Please design the lower half of a kettle's power base. It holds the mains connector and the cord. Heights are from the table, angles from the right, and the cord leaves at 90°.

- Upper half: underside at 13.5 mm; rim 132 mm inside, down to 11.5 mm. Three 6 mm bosses at radius 50 mm (30°, 150°, 270°) end at 6.2 mm and take 2.9 mm screws from below, heads 5.5 × 2.4 mm.
- Connector: a centred 32 mm square block, underside at 5.5 mm, with wires leaving left and right.
- Cord: 6.5 mm, held 42 mm from the axis by a bar whose underside is at 9.3 mm, on two 2.2 mm screws 14 mm apart.
- Feet: three, 10 mm across and 1.5 mm high, pushed into 5 mm holes in a 2 mm wall.

The full kettle weighs 20 N, acting 105 mm up and up to 7 mm off the axis. It must stand on a 10° slope. Spilled water must drain. 100,000 a year.

The tub encloses mains parts, so it is moulded in flame-retardant PP, with a 2 mm floor and wall.

The slope places the feet. The weight moves 105 × tan 10° = 18.5 mm, plus 7 mm, so 25.5 mm. Feet at radius 55 mm put the tipping edge 27.5 mm from the axis.

A flange 131 mm across fits inside the upper half's rim and meets its underside. A low ring, 20 mm inside, carries the connector at 5.5 mm. A 3 mm fence keeps the block from turning and is open left and right for the wires.

The screw seats are sunk 2.7 mm, so the 2.4 mm heads stay clear of the table. Two ribs, 0.8 mm high, leave 5.0 mm under the bar for the 6.5 mm cord, which is squeezed by 1.5 mm. The cord's notch is open at the top, so the cord is laid in rather than threaded. Three 3 mm holes drain the floor.

The model, in CadQuery:

```python
"""Base tub."""

import math

import cadquery as cq

wall = 2
screw_clear = 3.2
foot_h, tub_r, step_z, base_r, base_h = 1.5, 64, 11.5, 68, 15.5
floor_z, ceiling_z, base_flange_r = foot_h + wall, base_h - wall, base_r - wall - 0.5
base_screw_r, base_seat_z, foot_r, base_drain_r, rest_r = 50, 4.2, 55, 24, 10
base_screws, base_drains, feet = (
    cq.Workplane("XY").polarArray(r, start, 360, 3)
    for r, start in ((base_screw_r, 30), (base_drain_r, 30), (foot_r, 120))
)
connector_w = 32
connector_h = 8
cord_d = 6.5
clamp_y = 42
clamp_z = 9.3
clamp_pitch = 14


def post(d, z0, z1, taper=0):
    """A round post, d across at z0, that narrows toward z1 by the taper in degrees."""
    h = z1 - z0
    if taper == 0:
        return cq.Solid.makeCylinder(d / 2, h, cq.Vector(0, 0, z0))
    top_r = d / 2 - h * math.tan(math.radians(taper))
    return cq.Solid.makeCone(d / 2, top_r, h, cq.Vector(0, 0, z0))


def cord_notch():
    r = cord_d / 2 + 0.2
    return (
        cq.Workplane("XZ", origin=(0, tub_r - 4, 0))
        .polyline([(-r, floor_z + 0.2), (r, floor_z + 0.2), (r + 0.3, base_h), (-r - 0.3, base_h)])
        .close()
        .extrude(-(base_r - tub_r + 4))
        .edges("|Y")
        .edges("<Z")
        .fillet(3)
    )


tub = (
    cq.Workplane("YZ")
    .polyline([
        (0, foot_h),
        (tub_r - 0.2, foot_h),
        (tub_r, step_z),
        (base_flange_r, step_z),
        (base_flange_r, ceiling_z),
        (tub_r - wall, ceiling_z),
        (tub_r - wall - 0.2, floor_z),
        (0, floor_z),
    ])
    .close()
    .revolve(360, (0, 0), (0, 1))
    .edges(cq.selectors.RadiusNthSelector(0))
    .fillet(0.5)
    .edges("<Z")
    .fillet(1.5)
)

# fence round the connector, open for the lugs
floor = cq.Workplane("XY", origin=(0, 0, floor_z))
fence = (
    floor.rect(connector_w + 3.2, connector_w + 3.2)
    .extrude(3)
    .edges("|Z")
    .fillet(2)
    .cut(floor.rect(connector_w + 0.4, connector_w + 0.4).extrude(3))
    .cut(floor.rect(connector_w + 4, connector_w - 7).extrude(3))
)
tub = tub.union(fence)

# ring that it rests on
tub = tub.union(floor.circle(rest_r + 1.4).circle(rest_r).extrude(ceiling_z - connector_h - floor_z))

# screw seats
tub = (
    tub.union(base_screws.eachpoint(post(10, floor_z, base_seat_z + wall, 2)))
    .cut(base_screws.eachpoint(post(6.4, foot_h, base_seat_z, 2)))
    .cut(base_screws.eachpoint(post(screw_clear, foot_h, ceiling_z)))
)

# holes for the feet
tub = tub.cut(feet.eachpoint(post(5, foot_h, floor_z)))

# drains
tub = tub.cut(base_drains.eachpoint(post(3, foot_h, floor_z)))

# bosses of the cord clamp
clamp_screws = cq.Workplane("XY").pushPoints([(-clamp_pitch / 2, clamp_y), (clamp_pitch / 2, clamp_y)])
tub = (
    tub.union(clamp_screws.eachpoint(post(5, floor_z, clamp_z, 1)))
    .cut(clamp_screws.eachpoint(post(1.8, floor_z - 0.8, clamp_z)))
)

# ribs that bite the cord
tub = tub.union(floor.pushPoints([(0, clamp_y - 2), (0, clamp_y + 2)]).rect(6, 1.2).extrude(0.8))

result = tub.cut(cord_notch())
```
